In a toy robot's leg, two links run behind the knee and keep the foot parallel to the pelvis. This piece joins them: it swings on the knee's post and holds the one steel pin, 4 × 14 mm, on which both links turn, 15 mm behind the post and parallel to it. The links are 4 mm thick, centred 2.1 mm either side of the piece's middle plane, with eyes 8.5 mm across. They pull with up to 25 N. The ABS post is 7.2 mm across at a plane 1.9 mm inboard of that middle and widens by 0.6° a side both ways. The room ends 7.05 mm outboard and 10.9 mm inboard of the middle. The same piece serves both legs, greased and dry: 200,000 a year.

The piece is a sleeve and a fork in one. Acetal slides well on the ABS post and grips the pin.

It is 14 mm long, as long as the pin. The fork's slot is 8.4 mm wide for the two links with 0.2 mm between them, which leaves cheeks of 2.8 mm. The slot begins 6.2 mm behind the post's axis, while the eyes reach to 10.75, so they turn freely. The pin is pressed into a 3.96 mm hole. In side view the body tapers from 12.3 mm at the sleeve to 9.1 at the pin.

The mould parts across the two bores, and a side core forms the slot.

The bore is straight, 7.55 mm across, so the piece fits either leg whichever end faces outboard. The post has grown to 7.39 mm at the outboard face, which leaves 0.16 mm of play there and 0.35 at the post's narrowest place. The price is a core pin without draft, which has to be polished.

CAD program (FreeCAD, mm):

```python
"""Knee block. A sleeve on the knee's pivot, and a fork with the one pin on which both links turn, so that the foot stays parallel to the pelvis."""

import math
import FreeCAD as App
import Part
from FreeCAD import Vector


def tan(degrees):
    return math.tan(math.radians(degrees))


def rect(x0, x1, y0, y1):
    return [(x0, y0, 0), (x1, y0, 0), (x1, y1, 0), (x0, y1, 0)]


RIB_DRAFT = 0.6  # degrees, on the outside, the slot and the knee's post; both bores are straight
SNUG = 0.04
WELL = 7.2
FOOT_X = 55
LINK_OFFSET = 15
LINK_THICK = 4
LINK_PIN = 4
LINK_PIN_LENGTH = 14
PIVOT_PLAY = 0.2
SHIN_LINK_X, THIGH_LINK_X = FOOT_X, FOOT_X - LINK_THICK - 0.2
BLOCK_X = (THIGH_LINK_X + SHIN_LINK_X) / 2


def outline(points, grow=0.0, z=0.0):
    """A closed convex outline through counterclockwise corners (x, y, radius), moved out by grow."""
    corners = [Vector(x, y, z) for x, y, radius in points]
    runs = []
    for k, corner in enumerate(corners):
        into = (corner - corners[k - 1]).normalize()
        out = (corners[(k + 1) % len(corners)] - corner).normalize()
        turn = into.getAngle(out)
        normal = Vector(into.y + out.y, -into.x - out.x, 0).normalize()
        corner = corner + normal * (grow / math.cos(turn / 2))
        if not points[k][2]:
            runs.append((corner, None, corner))
            continue
        radius = points[k][2] + grow
        leg = radius * math.tan(turn / 2)
        middle = corner - normal * (radius * (1 / math.cos(turn / 2) - 1))
        runs.append((corner - into * leg, middle, corner + out * leg))
    edges = []
    for (start, middle, end), following in zip(runs, runs[1:] + runs[:1]):
        if middle is not None:
            edges.append(Part.Arc(start, middle, end).toShape())
        edges.append(Part.LineSegment(end, following[0]).toShape())
    return Part.Wire(edges)


def prism(points, z0, z1, draft=RIB_DRAFT):
    """The outline at z0, drawn to z1 and narrowing by the draft."""
    return Part.makeLoft([outline(points, 0, z0), outline(points, -abs(z1 - z0) * tan(draft), z1)], True, True)


def pin_seat(x, mouth, end, play=-SNUG):
    """The hole for a link's steel pin, with a lead-in."""
    radius = (LINK_PIN + play) / 2
    hole = Part.makeCylinder(radius, mouth - 0.3 - end, Vector(x, 0, end))
    lead_in = Part.makeCone(radius, radius + 1.3, 1.3, Vector(x, 0, mouth - 0.3))
    return hole.fuse(lead_in)


def knee_slot(beyond):
    half = SHIN_LINK_X - BLOCK_X + LINK_THICK / 2 + 0.1
    slot = prism(rect(-10, 10, -half, half), WELL / 2 + 2.6, LINK_OFFSET + 4 + beyond, -RIB_DRAFT)
    # x to y, y to z, z to x
    return slot.rotated(Vector(0, 0, 0), Vector(1, 1, 1), 120)


half = LINK_PIN_LENGTH / 2
profile = [(-6, -6.8, 5.9), (LINK_OFFSET + 4.1, -4.1, 3.5), (LINK_OFFSET + 4.1, 4.1, 3.5), (-6, 6.8, 5.9)]
part = prism(profile, 0, half).fuse(prism(profile, 0, -half)).removeSplitter()

bore = Part.makeCylinder((WELL + PIVOT_PLAY) / 2 + half * tan(RIB_DRAFT), 16, Vector(0, 0, -8))
part = part.cut(bore)
part = part.cut(pin_seat(LINK_OFFSET, half, -8))
part = part.cut(knee_slot(1))

result = part.removeSplitter()
Part.show(result)
```
